- A hollow-shaft gearmotor rides on its shaft and would turn with it. This part holds the end of its torque arm.
- Two rubber buffers, 40 mm across, grip the part from both faces. An M12 bolt runs through them; its axis is the datum.
- The part is fixed to an upright steel plate whose face is 141 mm from that axis.
- The buffers push along the bolt: 1.8 kN at rated torque and 3.0 kN at peak, either way.
- The gearmotor wanders with its shaft by up to 2 mm across the bolt. Metal must not touch metal.
- Needed: 24 a year, for an indoor workshop.

The push acts square to the lug's faces, so the lug is a short cantilever bent the weak way. The moment grows from nothing at the bolt to 3.0 kN × 141 mm = 423 N m at the weld.

The outline follows that. It is 56 mm wide at the free end and widens to 100 mm at the weld. With 15 mm of thickness the root has a section modulus of 3,750 mm³ and sees 113 MPa at peak, about half the yield of S235.

The 18 mm hole leaves the M12 bolt 3 mm of play all round, more than the shaft's 2 mm, so only rubber carries load. The free end reaches 28 mm past the bolt's axis and gives the buffers a full seat with 8 mm over.

It is a flat laser-cut piece that needs no machining.

The part in OpenSCAD (millimetres):

```openscad
// Transfer torque lug.

$fn = 96;

ARM_GAP = 54;
HOUSING_T = 12;
TRANSFER_GEAR_X = -180;
TORQUE_T = 15;
TORQUE_LUG_W = 100;
TORQUE_BUFFER = [40, 20];
TORQUE_HOLE = 18;

eps = 0.01;

reach = -TRANSFER_GEAR_X - ARM_GAP / 2 - HOUSING_T;

half = TORQUE_LUG_W / 2;
end = TORQUE_BUFFER[0] / 2 + 8;

module lug() {
    difference() {
        linear_extrude(TORQUE_T)
            polygon([[-end, -end], [end, -end], [half, reach], [-half, reach]]);
        translate([0, 0, -eps])
            cylinder(d = TORQUE_HOLE, h = TORQUE_T + 2 * eps);
    }
}

lug();
```
